- Housing of a robot vacuum cleaner's fan: it gathers the air from the impeller, carries the motor and lets air cool it.
- Datum: fan axis, z = 0 on the motor's face, z up.
- Impeller: 60 mm across, from z = 3.9 to 12.7, 13,000 rpm, clockwise from above.
- Motor below the face: can 28 x 9 mm, boss 8 mm, two M2 holes at x = ±7, 2.6 mm deep. Screws are 4 mm long with heads 1.6 mm high. It takes 12 W, and its leads leave toward -x.
- A flat ABS cover, with the inlet in it, closes the top at z = 14 and must be joined airtight. A lip under it, 1 mm deep, fits inside the scroll's wall with a gap of 0.1 mm and locates it. The fan hangs from this cover.
- Air leaves sideways, 35 degrees clockwise from x.
- The chassis floor is at z = -10.5.
- Clean, filtered air; 200,000 a year.

Air leaves the impeller all round, so the channel must widen toward the outlet. Four quarter circles make a spiral whose wall lies 33.8 mm from the axis at the tongue and 41.7 mm at the throat.

The piece is moulded in ABS like its cover, so the two can be welded by ultrasound. A ridge 0.3 mm high on the rim melts to make the airtight seam.

The floor is 1.8 mm thick. A 4 mm screw then enters the motor by 2.2 mm, short of the hole's end, and its head stays 0.5 mm below the impeller.

Under the floor a jacket 7 mm deep surrounds the can with 1 mm of air. Suction behind the impeller draws air up through this gap and four slots, past the motor. A notch in the jacket lets the leads out. Walls have 1 degree of draft, and the core forms spiral and throat.

CAD program (CadQuery, mm):

```python
"""Scroll. The suction behind the impeller draws air up between the jacket and the motor's can, and in through four slots.
The motor's face lies at z = 27.5 here, not at z = 0."""

import math
import cadquery as cq

DRAFT = 1
DIRECTOR_W, MELT = 0.55, 0.3  # foot and height of the ridge that melts in an ultrasonic weld
SCROLL_Z = (27.5, 41.5)
SCROLL_WALL = 1.8
SCROLL_R, SCROLL_STEP, SCROLL_TURN, SCROLL_THROAT = 34, 1.1, -35, 27  # a spiral of four quarter circles
FAN_MOTOR_HOLES = 14
JACKET_D, JACKET_L, BLEED_R, BLEED_BAR = 30, 7, (11.5, 14.9), 12  # the way of the motor's cooling air


def tan(degrees):
    return math.tan(math.radians(degrees))


def scroll_prism(grow, past, z0, z1, taper):
    """The spiral widens clockwise from the tongue, and leaves along a straight throat, 35 degrees clockwise from x.
    It has its nominal size at z0. Its sides lean in by taper on the way to z1."""
    h, bottom = abs(z1 - z0), min(z0, z1)
    lean = h * tan(taper)
    if z1 < z0:
        grow, past, lean = grow - lean, past - lean, -lean
    s, r = SCROLL_STEP, SCROLL_R + grow
    centres = [(s, -s), (-s, -s), (-s, s), (s, s)]
    body = cq.Workplane("XY", origin=(0, 0, bottom)).box(2 * s, 2 * s, h, centered=(True, True, False))
    for k, (x, y) in enumerate(centres):
        radius = r + 2 * s * k
        quarter = cq.Solid.makeCone(
            radius, radius - lean, h, cq.Vector(0, 0, 0), cq.Vector(0, 0, 1), 90
        ).moved(cq.Location(cq.Vector(x, y, bottom), cq.Vector(0, 0, 1), -90 * k))
        body = body.union(cq.Workplane(obj=quarter))
    outer, inner = r + 7 * s, SCROLL_R - 8 - grow
    length, width = SCROLL_THROAT + past - s, outer - inner
    throat = (
        cq.Workplane("XY")
        .wedge(length, h, width, 0, lean, length - lean, width - lean, centered=False)
        .rotate((0, 0, 0), (1, 0, 0), 90)
        .translate((s, outer, bottom))
    )
    return body.union(throat).rotate((0, 0, 0), (0, 0, 1), SCROLL_TURN)


SCROLL_FLOOR, SCROLL_RIM = SCROLL_Z[0] + SCROLL_WALL, SCROLL_Z[1] - MELT
FAN_SCREWS = [(way * FAN_MOTOR_HOLES / 2, 0) for way in (1, -1)]

scroll = scroll_prism(SCROLL_WALL, 0, SCROLL_RIM, SCROLL_Z[0], DRAFT)

# The energy director of the weld: a ridge along the middle of the rim, which stops 0.5 short of the throat's end
ridge = scroll_prism((SCROLL_WALL + DIRECTOR_W) / 2, 3, SCROLL_RIM, SCROLL_Z[1], 30).cut(
    scroll_prism((SCROLL_WALL - DIRECTOR_W) / 2, 4, SCROLL_RIM, SCROLL_Z[1], -30)
)
throat_end = (
    cq.Workplane("XY", origin=(SCROLL_THROAT - 0.5, SCROLL_R - 8 - SCROLL_WALL, SCROLL_RIM - 1))
    .box(10, 20, MELT + 2, centered=False)
    .rotate((0, 0, 0), (0, 0, 1), SCROLL_TURN)
)
scroll = scroll.union(ridge.cut(throat_end))
scroll = scroll.cut(scroll_prism(0, 3, SCROLL_RIM, SCROLL_FLOOR, DRAFT))

foot = SCROLL_Z[0] - JACKET_L
lean = JACKET_L * tan(DRAFT)
jacket = (
    cq.Workplane("XZ")
    .polyline([
        (JACKET_D / 2, SCROLL_Z[0]),
        (JACKET_D / 2 + 1.5, SCROLL_Z[0]),
        (JACKET_D / 2 + 1.5 - lean, foot),
        (JACKET_D / 2 + lean, foot),
    ])
    .close()
    .revolve(360, (0, 0), (0, 1))
)
leads = cq.Workplane("XY", origin=(-JACKET_D / 2, 0, foot)).rect(8, 7).extrude(3.5, taper=DRAFT)
scroll = scroll.union(jacket.cut(leads))  # way for the leads

floor = cq.Workplane("XY", origin=(0, 0, SCROLL_Z[0]))
slots = (
    floor.circle(BLEED_R[1]).circle(BLEED_R[0]).extrude(SCROLL_WALL)
    .cut(floor.rect(JACKET_D, BLEED_BAR).extrude(SCROLL_WALL))
    .cut(floor.rect(BLEED_BAR, JACKET_D).extrude(SCROLL_WALL))
)
scroll = (
    scroll.cut(slots)
    .cut(floor.circle(8.1 / 2).extrude(SCROLL_WALL))
    .cut(floor.pushPoints(FAN_SCREWS).circle(2.3 / 2).extrude(SCROLL_WALL))
)

result = scroll
```
